A heavy robot arm turns a full circle before a swinging lever on its base stops it. This part stands up from the lever and is what the arm's rubber-faced dog runs into. Heights are from the lever's top face.

- Lever: 28 mm thick, bored 44.00 mm through, with a recess 53 mm across and 4 mm deep on its underside. The deck is 2 mm below, so nothing may stand out there.
- The dog's round pad is 50 mm across, centred 36 mm up, and comes from either side.
- The turning casting passes 102 mm up.
- In a full-speed crash the part may be spent, but it must bend and not snap, taking at least 1.2 kJ within 40°. It must still catch the pad when bent, and must not pull up out of the lever.
- Dusty hall, 0 to 45 °C; 300 a year.

Here ductility matters more than hardness, so I turn the lug from S355 bar. In bar of this thickness it yields at 335 MPa. A 32 mm pin has a plastic moment of 32³/6 × 335 = 1.83 kN m, and over 40° that absorbs 1.28 kJ.

The pin stands 95 mm high. Bent by 40° its top is still about 73 mm up, above the pad's upper edge at 61, and upright it clears the casting by 7 mm.

The shank is 44.04 mm for the 44.00 bore, a press fit from below. A head 52 mm across and 4 mm thick sits in the recess, flush with the lever's underside, so a crash can't draw the lug upward. Between shank and pin a short cone, 4 mm high, replaces a square step, where a crack would start just where the bending is greatest. The cone alone would still meet the pin in a sharp inner corner, and the lug could snap there instead of bending. So I round that corner with a smooth radius of 5 mm, which ends about 7 mm up, below the pad's lower edge at 11.

The part in build123d (millimetres):

```python
"""Stop lug."""

from build123d import *

SLIP = 0.04
PITCH = {4: 0.7, 5: 0.8, 6: 1, 8: 1.25, 10: 1.5, 12: 1.75, 16: 2, 20: 2.5, 24: 3}
CLEAR = {4: 4.5, 5: 5.5, 6: 6.6, 8: 9, 10: 11, 12: 13.5, 16: 17.5, 20: 22}
HEAD = {4: 7, 5: 8.5, 6: 10, 8: 13, 10: 16, 12: 18, 16: 24, 20: 30}  # ISO 4762
COUNTERSINK = 2.25
DOWN = (Align.CENTER, Align.CENTER, Align.MAX)
STOP_LEVER = 28
STOP_LUG, LUG_SHANK, LUG_HEAD = (32, 95), 44, (52, 4)  # pressed in from below
LUG_RADIUS = 5  # where the cone meets the pin, turned smooth, so that the pin bends and doesn't snap


def chamfered(profile):
    """The half section of (diameter, z) corners; a third number is that corner's chamfer."""
    points = []
    for before, (d, z, *broken), after in zip(profile[-1:] + profile, profile, profile[1:] + profile[:1]):
        corner = Vector(d / 2, 0, z)
        points += [corner + (Vector(p[0] / 2, 0, p[1]) - corner).normalized() * broken[0] for p in (before, after)] if broken else [corner]
    return points


def turned(profile, on=Plane.XY):
    return Solid.revolve(Face(Wire.make_polygon(chamfered(profile))), 360, Axis.Z).moved(on.location)


def drilled(holes):
    """Diameter and depth of the drill for a pattern of holes."""
    if holes.kind.startswith("tap"):
        return round(holes.d - PITCH[holes.d], 1), holes.depth + 3 * PITCH[holes.d] * (holes.kind == "tap")
    return CLEAR[holes.d] if holes.kind in ("clear", "countersunk") else holes.d, holes.depth


def drill(*patterns):
    """Drills, taps and counterbores patterns of holes in the piece being built."""
    for holes in patterns:
        steps = {drilled(holes)}
        if holes.kind.startswith("tap"):
            steps.add((holes.d, holes.depth))
        if holes.sink:
            steps.add((HEAD[holes.d] + 2, holes.sink))
        with Locations(holes.face), Locations(*holes.points):
            for d, depth in sorted(steps):
                Cylinder(d / 2, depth, align=DOWN, mode=Mode.SUBTRACT)
            if holes.kind == "countersunk":
                CounterSinkHole(CLEAR[holes.d] / 2, COUNTERSINK * holes.d / 2, holes.depth, 90)


def lathe_piece(profile, *patterns):
    with BuildPart() as piece:
        add(turned(profile))
        drill(*patterns)
    return piece.part


LUG = [(0, -STOP_LEVER), (LUG_HEAD[0], -STOP_LEVER, 0.5), (LUG_HEAD[0], LUG_HEAD[1] - STOP_LEVER), (LUG_SHANK + SLIP, LUG_HEAD[1] - STOP_LEVER), (LUG_SHANK + SLIP, 0), (STOP_LUG[0], 4), (*STOP_LUG, 1), (0, STOP_LUG[1])]

blank = lathe_piece(LUG)
with BuildPart() as lug:
    add(blank)
    fillet(lug.edges().filter_by(GeomType.CIRCLE).sort_by(Axis.Z)[-3], LUG_RADIUS)  # the next circle below the pin's top chamfer

result = lug.part
```
